Inside a robot's telescopic forearm, the rear end of the inner box tube must slide in the outer one without metal touching metal, 435 mm at 13 mm/s, dry and at -20 to 60 °C. The inner tube is 60 mm square with 6 mm corners, the outer one's bore is 74 square with 5 mm corners, both aluminium; two 6 mm steel pins, 70 long, cross the inner tube 22 mm from its rear end, 21 either side of the middle. At full stretch the guide takes about 2.9 kN sideways, and the front bearing then begins 109 mm ahead of the tube's rear end. We build 30 a year.

The guide has to travel with the inner tube and run dry on aluminium, so I mill it from an acetal block as a square ring.

It is 40 long, and its flats are about 62 wide, so 2.9 kN presses with 1.2 MPa. A longer ring would bring its middle nearer the front bearing and raise that force.

Outside it is 73.4, with 0.3 mm of play a side. From 20 to 60 °C acetal outgrows aluminium by about 0.25 mm over that width, so it still slides. Inside it is 60.2, and in the cold it draws close round the tube. The two pins pass 6.1 holes and keep it in place. Their ends stay 1.7 mm under its surface, clear of the outer tube.

The model and the sizes above are for tubes of nominal size, and box tube strays from that by more than this play: a ring milled to nominal sizes can jam, rattle or not go on. So I have both tubes measured first and finish each ring to its own two: 0.6 smaller than the outer one's bore at its narrowest, and 0.2 larger inside than the inner tube. The three then stay together, for the ring may not fit another pair.

The model, in CadQuery:

```python
"""Rear guide."""

import cadquery as cq

OUTER_TUBE = 80
INNER_TUBE = 60
BOX_WALL = 3
SLEEVE = 40
NUT_BLOCK = 30
PLUG_PINS = (-21, 21)

OUTER_BORE = OUTER_TUBE - 2 * BOX_WALL


def oblong(width, height, radius, length):
    """A block with rounded upright edges, standing on XY."""
    return cq.Workplane("XY").rect(width, height).extrude(length).edges("|Z").fillet(radius)


def plug_pins(z, d):
    return (
        cq.Workplane("YZ")
        .pushPoints([(y, z) for y in PLUG_PINS])
        .circle(d / 2)
        .extrude(OUTER_TUBE, both=True)
    )


# Box tube strays by more than the ring's play: each ring is finished to the measured sizes of its two tubes, and keeps the play that is drawn
result = (
    oblong(OUTER_BORE - 0.6, OUTER_BORE - 0.6, 5.5, SLEEVE)
    .cut(oblong(INNER_TUBE + 0.2, INNER_TUBE + 0.2, 6.1, SLEEVE))
    .cut(plug_pins(NUT_BLOCK - 8, 6.1))
)
```
